- This part holds the fixed ends of a stacker's two lift chains, 200 a year.
- Datum: x forward from the front face of a steel wall, y from the truck's centre. The wall continues above and below the part.
- Steel rails stand at each side, inner faces at y = ±293, from x = 0 to 35.
- M16 chain anchors at x = 22, y = ±230. Each pulls straight up with 7.5 kN at rated load.
- A cable chain's foot needs M6 threads at x = 9, y = -87 and -63. An 8 mm lead rises through at (22, -75), a 6 mm lead at (16, 80).
- Two wire encoders stand on top: M5 threads at x = 24, y = -39, 59, 101 and 199.
- Moving mast uprights pass from x = 35 where y is 249 to 285 either side; between them a moving carriage passes from x = 41.

The chains pull a strip that can be only about 40 mm deep, so how it is held matters more than its width. As a beam resting on the rails alone, each 7.5 kN pull acts 63 mm from an end. That gives 473 N m, and 221 MPa across the anchor hole in a 25 mm plate. Welding the back edge to the wall as well cuts the lever to 22 mm.

It is therefore one flat S355 plate, 25 mm thick and 586 mm long, laser-cut, drilled in a jig and welded to wall and rails. Its front edge is at x = 32 beside the uprights and steps out to x = 38 between them, which keeps 3 mm from both moving parts, but 2.5 mm where the step passes an upright's corner, and leaves 7 mm of steel in front of each anchor hole.

The anchor holes and both lead ways are 17.5 mm, one drill size. Threads for the cable chain and the encoders are cut straight into the plate.

CAD program (CadQuery, mm):

```python
"""Anchor bridge, drawn where it stands on the truck: the wall's front face is at x = 468, the plate's underside at z = 600."""

import cadquery as cq

CLEAR = {3: 3.4, 4: 4.5, 5: 5.5, 6: 6.6, 8: 9, 10: 11, 12: 13.5, 16: 17.5}  # ISO 273 clearance holes


def both(u):
    return (-u, u)


REAR_X, REAR_T = 458, 10  # the steel wall: its back face and its thickness
BRIDGE_T = 25
TIE_Z = 600  # the bridge that anchors the chains
RAIL_X, RAIL_Y, RAIL_W = REAR_X + REAR_T, 308, 30
CHAIN_X = 490
CHAIN_Y = 230
TRACK_Y = -75
WIRE_X = 492
WIRE_Y = (10, 150)
WIRE_EARS = 49
WIRE_SCREWS = [(WIRE_X, y + e) for y in WIRE_Y for e in both(WIRE_EARS)]
BRIDGE_WAYS = [(CHAIN_X, TRACK_Y), (CHAIN_X - 6, sum(WIRE_Y) / 2)]

end = RAIL_Y - RAIL_W / 2  # it lies between the rails
half = [(RAIL_X, end), (500, end), (500, 248), (506, 244)]

result = (
    cq.Workplane("XY", origin=(0, 0, TIE_Z))
    .polyline(half + [(x, -y) for x, y in reversed(half)])
    .close()
    .extrude(BRIDGE_T)
    .faces(">Z")
    .workplane(origin=(0, 0, 0))
    .pushPoints([(CHAIN_X, y) for y in both(CHAIN_Y)] + BRIDGE_WAYS)
    .hole(CLEAR[16])
    .pushPoints([(CHAIN_X - 13, TRACK_Y + e) for e in both(12)])
    .hole(6)
    .pushPoints(WIRE_SCREWS)
    .hole(5)
)
```
